Design the winding for the instant trip of a 5 A breaker pole. The magnet pulls 0.59 N at 400 ampere-turns, rising with the square. At 25 A the pull must stay under the return spring's 0.61 N; at 50 A it must reach 1.9 N. Heat at 5 A: no more than 0.35 W.

It goes round an insulating tube of 8.2 mm, between two steel legs 17.8 mm apart, with a steel web 6.4 mm from the axis on one side. On the other side stand two copper strips, at least 6 mm wide, with their faces 7.0 mm from the axis. Heights from the lower leg: the first strip reaches up to 3.7 mm, the second starts at 13.7 mm. Each end of the winding is welded flat across its strip. The legs and web are one piece of steel, brazed to the second strip and so live with it.

The two currents fix the turns. Staying under 0.61 N at 25 A allows 407 ampere-turns, so at most 16.3 turns. Reaching 1.9 N at 50 A takes 718, so at least 14.4. I take 15.5, near the middle; the half turn brings both leads out towards the strips.

One layer of 1 mm enamelled copper wire at 1.05 mm pitch is 17.3 mm long and fits between the legs. It is 8.4 mm inside, so it clears the tube, and 10.4 mm outside, 1.2 mm from the web.

The wire is 0.48 m long. Its resistance is 0.0172 × 0.48 / 0.785 = 10.5 milliohms, and at 5 A it gives off 0.26 W.

Each lead leaves on a tangent, bends through 90° at 1.7 mm radius and runs 4.8 mm straight across its strip, its centre 6.5 mm from the axis. That gives a line to weld on. Only these 4.8 mm are stripped; the rest of each lead keeps its enamel. The lower lead passes about 0.25 mm above the lower leg, which is joined to the winding's other end: if bare copper touched it, the current would bypass the coil and the instant trip would fail. Wire this thick holds its shape, so the coil needs no former of its own while it is welded.

The part in CadQuery (millimetres):

```python
"""Coil. Enamelled wire: at 25 A it pulls 0.55 N, under the spring's preload; at 50 A 2.2 N, where the trip needs 1.9.
The origin is the free end of the lower lead, on the wire's centre: the coil's axis stands at X 1.8, Y 6.5, and the lower leg's face lies at Z -0.75."""

import cadquery as cq

coil_r = 4.7
coil_turns = 15.5
coil_pitch = 1.05
lead_r = 1.7
lead_l = 4.8
coil_wire = (1, [lead_l, (90, lead_r), lead_l, (coil_turns * 360, coil_r, coil_pitch), lead_l, (90, lead_r), lead_l])


def bent_wire(d, moves):
    """Wire that starts along X and bends to the left; coils rise along Z."""
    at = cq.Location()
    wire = None
    for move in moves:
        section = cq.Workplane(cq.Plane(at * cq.Location(cq.Plane.named("YZ")))).circle(d / 2)
        if not isinstance(move, tuple):
            piece = section.extrude(move)
            at = at * cq.Location((move, 0, 0))
        else:
            angle, r, lead = (*move, 0)[:3]
            centre, rise = at * cq.Location((0, r, 0)), lead * angle / 360
            if lead:
                start = centre * cq.Location((0, 0, 0), (0, 0, 1), -90)
                piece = section.sweep(cq.Wire.makeHelix(lead, rise, r).moved(start), isFrenet=True)
            else:
                piece = section.revolve(angle, (r, 0, 0), (r, 1, 0))
            at = centre * cq.Location((0, 0, 0), (0, 0, 1), angle) * cq.Location((0, -r, rise))
        wire = piece if wire is None else wire.union(piece)
    return wire


result = bent_wire(*coil_wire)
```
